A box with motors and a lithium battery works at the bottom of a pool, 2 m down. Its lid is screwed on by hand and may be opened for service. The joint between lid and base needs a seal.

- The groove is in the base: 3.8 mm wide and 2.3 mm deep.
- Its inner edge follows a rectangle of 94 × 154 mm with corners of 19 mm radius.
- The lid is flat and closes onto the base, so the groove's depth is all the height that remains.
- Twelve small tapping screws in plastic pull the lid down, so the seal must be soft.
- Water pressure 0.02 MPa from outside, chlorinated, up to 30 °C.
- It has to survive reopening and lie in the groove without glue.
- 30,000 a year.

Small screws in plastic can't press a hard or flat gasket evenly, so I choose a round cord of soft silicone. At 3 mm diameter the lid squeezes it to 2.3 mm, which is 23 percent: enough to take up an uneven flange without overloading the screws. Its section is 7.1 mm² in a groove of 8.7 mm², so the rubber has room to spread.

A cut and glued cord would have a joint, the likeliest place for a leak. I mould a closed ring in the groove's own shape, with its centreline 97.8 × 157.8 mm and corners of 20.9 mm radius. It then lies in place by itself while the lid goes on.

The mould parts round the middle of the cord. Any flash sits at the inner and outer sides, away from the top and bottom lines that seal.

The model, in FreeCAD:

```python
"""Box gasket."""

import FreeCAD as App
import Part
from FreeCAD import Vector

BOX_HALF = (45, 75)
BOX_R = 17
GROOVE = (2, 5.8)
CORD_D = 3

middle = sum(GROOVE) / 2
bend_r = BOX_R + middle
x = BOX_HALF[0] - BOX_R
y = BOX_HALF[1] - BOX_R

# cord section, relative to the centre of a corner bend
circle = Part.makeCircle(CORD_D / 2, Vector(bend_r, 0, 0), Vector(0, 1, 0))
section = Part.Face(Part.Wire(circle))
bend = section.revolve(Vector(0, 0, 0), Vector(0, 0, 1), 90)

# each corner bend with the straight run that leads into it
pieces = []
for centre, angle, length in (
    (Vector(x, y, 0), 0, 2 * y),
    (Vector(-x, y, 0), 90, 2 * x),
    (Vector(-x, -y, 0), 180, 2 * y),
    (Vector(x, -y, 0), 270, 2 * x),
):
    place = App.Placement(centre, App.Rotation(Vector(0, 0, 1), angle))
    straight = section.extrude(Vector(0, -length, 0))
    pieces.append(bend.transformed(place.toMatrix()))
    pieces.append(straight.transformed(place.toMatrix()))

gasket = pieces[0].multiFuse(pieces[1:]).removeSplitter()

result = gasket
Part.show(result)
```
